Please design the rail that carries a bandsaw's fence tube in front of the table.

Datum: the table's top front edge, at the slit where the band enters. The table has M8 threads 26 mm down, at 42, 205 and 370 mm to the left. The tube is 76 mm wide, its middle 69 mm in front of the edge and its underside 58 mm down. It has M6 threads in the underside, at 60, 290 and 520 mm to the left.

The fence's carriage runs behind the tube and comes within 20 mm of the table's edge. The slit must stay open for new bands. A rule is fixed to the tube, so its zero must be adjustable by 10 mm each way.

Tube and fence weigh about 17 kg, and a hand may add 150 N. Quantity: 500 a year.

The rail is an angle: one leg against the table, the other under the tube. I fold it from 6 mm S235 and powder-coat it. Tube, fence and hand load it with 317 N at 63 mm from the upright leg. Over its 554 mm length that is only 6 MPa, so the fence stays where it is set.

It runs from 16 to 570 mm left of the slit, which leaves the band's way in free and still reaches the last tube screw.

The holes for the table's M8 screws are slots, 30 x 9 mm, so the rail moves more than 10 mm each way to bring the rule's zero to the band. The tube's holes are plain, 6.6 mm.

With washers and button heads the rail takes up 12 mm in front of the table, clear of the carriage. Its upper edge stays 12 mm below the table's top, out of the way of the work.

CAD program (build123d, mm):

```python
"""Front rail. x = 0 is the slit, z = 0 the table's top; +y points to the rear, and the table's front edge is at y = -235."""

from math import acos, sin, tan
from build123d import *

TABLE_Y = (-235, 375)
TUBE_Y = (-342, -266)
TUBE_Z = (-58, -20)
RAIL_X, RAIL_T, RAIL_TOP, RAIL_SCREW_Z = (-570, -16), 6, -12, -26
RAIL_SCREWS, RAIL_SLOT, TUBE_SCREWS = (-370, -205, -42), 30, (-520, -290, -60)
TUBE_MID = sum(TUBE_Y) / 2
ADD = Mode.ADD
CUT = Mode.SUBTRACT
RIGHT = (1, 0, 0)
BACK = (0, 1, 0)
UP = (0, 0, 1)
ALONG = {"x": RIGHT, "y": BACK, "z": UP}
CLEAR = {3: 3.4, 4: 4.5, 5: 5.5, 6: 6.6, 8: 9, 10: 11, 12: 13.5}


def corners(size, centre=(0, 0)):
    return [(centre[0] + i * size[0] / 2, centre[1] + j * size[1] / 2) for i, j in ((-1, -1), (1, -1), (1, 1), (-1, 1))]


def panel(size, r=0, centre=(0, 0)):
    return [(*p, r) for p in corners(size, centre)]


def across(axis, at):
    return {"x": Plane.YZ.offset(at), "y": Plane.XZ.offset(-at), "z": Plane.XY.offset(at)}[axis]


def outline(points):
    """A face through corners (u, v), rounded corners (u, v, radius) and middles of arcs (u, v, "arc")."""
    path = []
    for before, point, after in zip([points[-1], *points], points, [*points[1:], points[0]]):
        p, r = Vector(point[:2]), point[2] if len(point) > 2 else 0
        if r == "arc" or not r:
            path.append((p, bool(r)))
            continue
        a, b = (Vector(before[:2]) - p).normalized(), (Vector(after[:2]) - p).normalized()
        half = acos(a.dot(b)) / 2
        path += [(p + a * (r / tan(half)), False), (p + (a + b).normalized() * (r / sin(half) - r), True), (p + b * (r / tan(half)), False)]
    edges = []
    for (p, middle), (q, arc), (s, _) in zip(path, path[1:] + path[:1], path[2:] + path[:2]):
        if arc:
            edges.append(Edge.make_three_point_arc(p, q, s))
        elif not middle and (q - p).length > 1e-6:
            edges.append(Edge.make_line(p, q))
    face = Face(Wire(edges))
    return face if face.normal_at().Z > 0 else -face


def folded(path, t, r=None):
    """The section of a bent sheet: one face follows path, the metal lies to its left; r, or a point's third number, is the inner radius."""
    points = [Vector(p[:2]) for p in path]
    ways = [(b - a).normalized() for a, b in zip(points, points[1:])]
    near, far = [], []
    for given, p, a, b in zip(path, points, [ways[0], *ways], [*ways, ways[-1]]):
        q = p + Vector(-a.Y - b.Y, a.X + b.X) * (t / (1 + a.dot(b)))
        inner, turn = given[2] if len(given) > 2 else r or t, a.cross(b).Z
        radii = (0, 0) if abs(turn) < 1e-9 else (inner + t, inner) if turn > 0 else (inner, inner + t)
        near.append((p.X, p.Y, radii[0]))
        far.append((q.X, q.Y, radii[1]))
    return near + far[::-1]


def prism(axis, points, span, mode=ADD):
    """Sketches an outline, or a list of them, and extrudes it over span."""
    with BuildSketch(across(axis, min(span))) as sketch:
        add([outline(p) for p in (points if isinstance(points[0], list) else [points])])
    extrude(sketch.sketch, amount=abs(span[1] - span[0]), dir=ALONG[axis], mode=mode)


def boss(axis, places, d, span, mode=ADD):
    with BuildSketch(across(axis, min(span))) as sketch:
        with Locations(*places):
            Circle(d / 2)
    extrude(sketch.sketch, amount=abs(span[1] - span[0]), dir=ALONG[axis], mode=mode)


def drill(axis, places, d, span):
    boss(axis, places, d, span, CUT)


low = TUBE_Z[0] - RAIL_T
with BuildPart() as rail:
    prism("x", folded([(TUBE_Y[0] + 14, low), (TABLE_Y[0], low), (TABLE_Y[0], RAIL_TOP)], RAIL_T, 7.5), RAIL_X)
    fillet(rail.edges().filter_by(Axis.Y).group_by(Axis.Z)[-1], 6)
    prism("y", [panel((RAIL_SLOT, CLEAR[8]), 4.4, (x, RAIL_SCREW_Z)) for x in RAIL_SCREWS], (TABLE_Y[0] - RAIL_T, TABLE_Y[0]), CUT)
    drill("z", [(x, TUBE_MID) for x in TUBE_SCREWS], CLEAR[6], (low, TUBE_Z[0]))

result = rail.part
```
